Two of these face each other in every valve retainer, one at each end of a coil spring. Two valves per funnel makes 1600 a year.

Distances are from the valve housing's rear face, a glass face that is flat out to 17 mm diameter around a hole of about 12 mm. A glass tail, 8.5 mm across, comes through on the axis. The spring is 13 mm outside and 11 mm inside, in 1 mm wire. It is 8.5 mm long in service, pushes with 2 N and goes solid at 5 mm. A wire clip on the tail bears on the outer end of the stack at 10.5 mm.

The stack turns with the tail, against the housing, and must run smoothly without scratching it. If the tail is pulled, it may move 2 mm and must then stop before the spring is solid. Spring and end pieces should come off as one for cleaning. Solvent vapour and 130 °C reach them.

It must rub on glass without scratching it, near solvents and at 130 °C, which points to PTFE. It is drilled, turned and parted off rod in one set-up.

The stack is 10.5 mm with an 8.5 mm spring, so each flange is 1 mm thick. At 14 mm across it overlaps the housing's hole by about 1 mm all round. The pressure is 2 N on some 39 mm², or 0.05 MPa, far too little to make PTFE creep. The 9 mm bore clears the tail by 0.25 mm all round.

A collar stands inside the spring and does two jobs. Next to the flange it is 11.3 mm across for 1 mm, so the 11 mm end coil has to open over it and grips. Beyond that it tapers to 10.7 mm and clears the working coils. Each piece is 4.25 mm long overall, which leaves 8.5 - 2 × 3.25 = 2 mm between the collars. They meet with the spring at 6.5 mm, short of solid.

CAD program (build123d, mm):

```python
"""Washer."""

from build123d import *

SPRING_D = 13
SPRING_WIRE = 1
SPRING_FITTED = 8.5
WASHER_R, WASHER_BORE_R, WASHER_T = 7, 4.5, 1
PLUG_LIFT = 2  # then the washers' collars meet, before the spring is solid
COLLAR_GRIP = 0.15  # the spring's end coils open over the washers' collars, so that the three come off as one
COLLAR_R = SPRING_D / 2 - SPRING_WIRE + COLLAR_GRIP
WASHER_L = WASHER_T + (SPRING_FITTED - PLUG_LIFT) / 2
COLLAR = [(COLLAR_R, WASHER_T), (COLLAR_R, WASHER_T + SPRING_WIRE), (COLLAR_R - 2 * COLLAR_GRIP, 2.5), (COLLAR_R - 2 * COLLAR_GRIP, WASHER_L)]
WASHER = [(WASHER_BORE_R, 0), (WASHER_R, 0), (WASHER_R, WASHER_T), *COLLAR, (WASHER_BORE_R, WASHER_L)]
outline = WASHER
plane = Plane.XY

with BuildPart() as part:
    with BuildSketch(Plane.YZ) as section:
        Polygon(*[point[:2] for point in outline], align=None)
        for r, z, radius in [point for point in outline if len(point) == 3]:
            fillet(section.vertices().sort_by_distance((r, z, 0))[0], radius)
    revolve(axis=Axis.Z)

result = plane.location * part.part
```
